This bracket joins a shock absorber and an upper suspension arm to the upright side plate of a camera cart. 300 are needed a year, for outdoor use.

Datum: the plate's upper inner edge, at mid-length of the suspension.
- The plate is 12 mm thick and may be drilled. The arm passes through a window in it, 108 mm long, from 19 to 74 mm below the edge. Under the window, at mid-length, an opening for the spring and the lower arm starts 82 mm below the edge, 18 mm wide, and widens to 48 mm at 115 mm.
- Shock eye: 58.0 mm inboard, 12.2 mm down. The eye with its spacers is 24 mm wide, on an 8 mm bolt. The shock's 42 mm spring hangs below it.
- Arm pivot: 30.4 mm inboard, 55.5 mm down. Two sleeves are clamped by M8 screws on outward faces 73.6 mm apart.
- The arm swings from 6° below level to 27° above. At the top its cross bar reaches 2 mm inside the plate's inner face, about 30 mm below the edge.
- Worst loads: shock 3.3 kN, up and 22° inward; arm 1.1 kN inward along itself.
- Nothing more than 5 mm above the plate.

The shock pushes up 58 mm inside the plate. Fixed only to the 19 mm strip above the window, the bracket would twist that strip. Each cheek therefore runs down to a foot below the window. The moment becomes a push at the top and a pull at the feet, 74 mm apart: 3.1 × 58 / 74 = 2.4 kN, plus 0.4 kN from the arm, on two M6 screws.

It is milled from 6061-T6. Six M6 threads lie along the top. The clevis has two 8 mm walls, 24 mm apart. The cheeks are 14 mm thick, which leaves 45.6 mm between them for the 42 mm spring. A hollow of 13 mm radius in their plate side clears the arm's cross bar at the top of its swing. One foot has a reamed dowel hole and the other a slot in line with it, so the bracket is located without needing an exact hole spacing.

The model, in CadQuery:

```python
"""Shock bracket. Clevis for the shock above, two cheeks for the upper arm below, each with a foot on the plate. Origin on the side plate's upper inner edge."""

import math
import cadquery as cq

SIDES = (1, -1)  # the two directions along Y, the plate's length
PITCH = {3: 0.5, 4: 0.7, 5: 0.8, 6: 1, 8: 1.25, 10: 1.5, 12: 1.75, 16: 1.5, 20: 1.5}  # M16 and M20 are fine threads
CLEAR = {5: 5.5, 6: 6.6, 8: 8.5}
DOWEL_D, DOWEL_L = 6, 16  # ISO 2338 m6 in H7; they locate the bracket on the plate, and so the upper arm
DOWEL_SLOT_W, DOWEL_SLOT_L = DOWEL_D + 0.05, 8  # of each pair, one dowel enters a hole and the other a slot in line with it
DOWEL_CORE, DOWEL_DEPTH = DOWEL_D - 0.2, DOWEL_L / 2 + 1
LEAD = 0.5  # usual lead-in of a seat or thread
EDGE = 1  # chamfer round the beam's two ends
BREAK = 0.3
CORNER, DEEP_CORNER = 6.5, 8.5  # milled inside corners
DECK_CLEAR = 470
DECK_T = 15
PLATE_IN = DECK_CLEAR / 2
CLEARANCE, SAG = 178, 6  # from the floor to the underside of the cart's deck, on which the plate stands, with a 60 kg operator; empty it stands SAG higher, and with 200 kg 17 lower
DECK_Z = CLEARANCE + SAG + DECK_T
PLATE_H = 164
CAMBER = 1.3


def swung(point, angle):
    """A point of a plane, turned about the origin."""
    c, s = math.cos(math.radians(angle)), math.sin(math.radians(angle))
    return point[0] * c - point[1] * s, point[0] * s + point[1] * c


def reach(start, offset, angle):
    u, v = swung(offset, angle)
    return start[0] + u, start[1] + v


LOWER_PIVOT = (190, DECK_Z - 9)
LOWER_L = 83
LOWER_DROOP = 3
UPPER_L = 66
UPPER_DROOP = 6
ARM_HALF = 50
LEG_T = 10
UPRIGHT_PITCH = 115
BUSH_FLANGE = 1
END_PLAY = 0.2
JOURNAL_FLANGE = 2
HOST_HALF = ARM_HALF - LEG_T - BUSH_FLANGE - END_PLAY - JOURNAL_FLANGE
CHEEK_T = 14
SHOCK_FOOT = (49, 27.5)
SHOCK_L = 150
SHOCK_LEAN = 25
FORK_GAP = 24
FORK_T = 8
LOWER_OUTER = reach(LOWER_PIVOT, (LOWER_L, 0), -LOWER_DROOP)
UPPER_OUTER = reach(LOWER_OUTER, (0, UPRIGHT_PITCH), CAMBER)
UPPER_PIVOT = reach(UPPER_OUTER, (-UPPER_L, 0), -UPPER_DROOP)
SHOCK_LOW = reach(LOWER_PIVOT, SHOCK_FOOT, -LOWER_DROOP)
SHOCK_TOP = reach(SHOCK_LOW, (0, SHOCK_L), SHOCK_LEAN)
BRACKET_TOP = DECK_Z + PLATE_H
BRACKET_W, BRACKET_CLIP, BRACKET_HEEL, BRACKET_TOE, BRACKET_SLOT, BRACKET_STEP, BRACKET_STEP_HALF = 40, 13, 20, 38, 28, 2, 29
BRACKET_SCREWS, BRACKET_SCREW_DROP = (-40, -24, -8, 8, 24, 40), 10
FOOT_T, FOOT_TOP, FOOT_END, FOOT_SCREW_DROP, FOOT_DOWEL_DROP, RELIEF_R, RELIEF_AT = 14, 75, 105, 84, 97, 13, (7, -32)
FEET = [s * (HOST_HALF - CHEEK_T / 2) for s in SIDES]
CLEVIS_R = BRACKET_TOP - BRACKET_STEP - SHOCK_TOP[1]


def tangent(point, centre, radius, side):
    """Where a line from the point touches the circle."""
    u, v = point[0] - centre[0], point[1] - centre[1]
    return reach(centre, (radius, 0), math.degrees(math.atan2(v, u) + side * math.acos(radius / math.hypot(u, v))))


def corner(point):
    """Selects the edge along Y through a point of the XZ plane."""
    return cq.selectors.NearestToPointSelector((point[0], 0, point[1]))


BRACKET_EYE = SHOCK_TOP[0] - PLATE_IN, SHOCK_TOP[1] - BRACKET_TOP
BRACKET_PIVOT = UPPER_PIVOT[0] - PLATE_IN, UPPER_PIVOT[1] - BRACKET_TOP
BRACKET_BOSS, CLEVIS_UNDER = BRACKET_W + BRACKET_PIVOT[0], BRACKET_EYE[1] - CLEVIS_R
FOOT_DOWEL, FOOT_SLOT = ((y, -FOOT_DOWEL_DROP) for y in FEET)

crown, ankle = [(0, 0), (BRACKET_CLIP - BRACKET_W, 0), (-BRACKET_W, -BRACKET_CLIP)], (-FOOT_T, -FOOT_TOP)
beam = [*crown, (-BRACKET_W, -BRACKET_TOE), (15 - BRACKET_W, -BRACKET_TOE), (0, -BRACKET_HEEL)]
cheek = [*crown, (-BRACKET_W, BRACKET_PIVOT[1]), tangent(ankle, BRACKET_PIVOT, BRACKET_BOSS, -1), ankle, (-FOOT_T, -FOOT_END), (0, -FOOT_END)]
clevis = [(BRACKET_EYE[0], -BRACKET_STEP), (BRACKET_EYE[0], CLEVIS_UNDER), (-BRACKET_W, CLEVIS_UNDER), (-BRACKET_W, -BRACKET_TOE), (-BRACKET_SLOT, -BRACKET_TOE), (-BRACKET_SLOT, -BRACKET_STEP)]
gap, far = HOST_HALF - CHEEK_T, 2 * FOOT_END
fork_half = FORK_GAP / 2 + FORK_T

beam_body = (
    cq.Workplane("XZ", origin=(0, ARM_HALF, 0))
    .polyline(beam).close().extrude(2 * ARM_HALF)
    .faces("|Y").edges().chamfer(EDGE)
)
cheek_body = (
    cq.Workplane("XZ", origin=(0, HOST_HALF, 0))
    .polyline(cheek).close().extrude(2 * HOST_HALF)
    .edges(corner(ankle)).fillet(CORNER)
    .moveTo(*BRACKET_PIVOT).circle(BRACKET_BOSS).extrude(2 * HOST_HALF)
    .moveTo(*RELIEF_AT).circle(RELIEF_R).cutBlind(2 * HOST_HALF)  # for the upper arm's cross bar at full bump
)
clevis_body = (
    cq.Workplane("XZ", origin=(0, fork_half, 0))
    .polyline(clevis).close().extrude(2 * fork_half)
    .edges(corner(clevis[2])).fillet(CORNER)
    .moveTo(*BRACKET_EYE).circle(CLEVIS_R).extrude(2 * fork_half)
)
between = (
    cq.Workplane("XY").box(far, 2 * gap, far)
    .edges("|X and >Z").fillet(DEEP_CORNER)
    .translate((0, 0, CLEVIS_UNDER - far / 2))
)
step = cq.Workplane("XY").box(far, 2 * BRACKET_STEP_HALF, 2 * BRACKET_STEP)
slot = (
    cq.Workplane("XY").box(far, FORK_GAP, 2 * BRACKET_W)
    .edges("|Z and >X").fillet(CORNER)
    .translate((-BRACKET_SLOT - far / 2, 0, 0))
)
part = beam_body.union(cheek_body).union(clevis_body).cut(between).cut(step).cut(slot)

# dowel slot along Y, with its mouth broken
slot_y, slot_z = FOOT_SLOT
mouth = cq.selectors.BoxSelector((-1, slot_y - 5, slot_z - 5), (1, slot_y + 5, slot_z + 5))
part = (
    part.copyWorkplane(cq.Workplane("YZ"))
    .pushPoints([FOOT_SLOT]).slot2D(DOWEL_SLOT_L, DOWEL_SLOT_W).cutBlind(-DOWEL_DEPTH)
    .edges(mouth).chamfer(BREAK)
)

# holes from the plate's side; a blind thread runs on at its core size
screws = [(y, -BRACKET_SCREW_DROP) for y in BRACKET_SCREWS]
part = (
    part.copyWorkplane(cq.Workplane("YZ"))
    .pushPoints(screws).cskHole(6, 6 + 2 * LEAD, 90, depth=15)
    .pushPoints(screws).hole(6 - PITCH[6], depth=15 + 2 * PITCH[6])
    .pushPoints([(y, -FOOT_SCREW_DROP) for y in FEET]).cskHole(CLEAR[6], CLEAR[6] + 2 * LEAD, 90, depth=FOOT_T)
    .pushPoints([FOOT_DOWEL]).cskHole(DOWEL_D, DOWEL_D + 2 * BREAK, 90, depth=FOOT_T)
    .pushPoints([FOOT_SLOT]).hole(DOWEL_CORE, depth=FOOT_T)  # drains the slot
)

# pivot threads in the cheeks and the shock's holes in the fork
for s in SIDES:
    pivot = cq.Plane(origin=(BRACKET_PIVOT[0], s * HOST_HALF, BRACKET_PIVOT[1]), xDir=(1, 0, 0), normal=(0, s, 0))
    eye = cq.Plane(origin=(BRACKET_EYE[0], s * fork_half, BRACKET_EYE[1]), xDir=(1, 0, 0), normal=(0, s, 0))
    part = (
        part.copyWorkplane(cq.Workplane(pivot))
        .pushPoints([(0, 0)]).cskHole(8, 8 + 2 * BREAK, 90, depth=CHEEK_T)
        .copyWorkplane(cq.Workplane(eye))
        .pushPoints([(0, 0)]).cskHole(8.1, 8.1 + 2 * LEAD, 90, depth=FORK_T)
    )

result = part
```
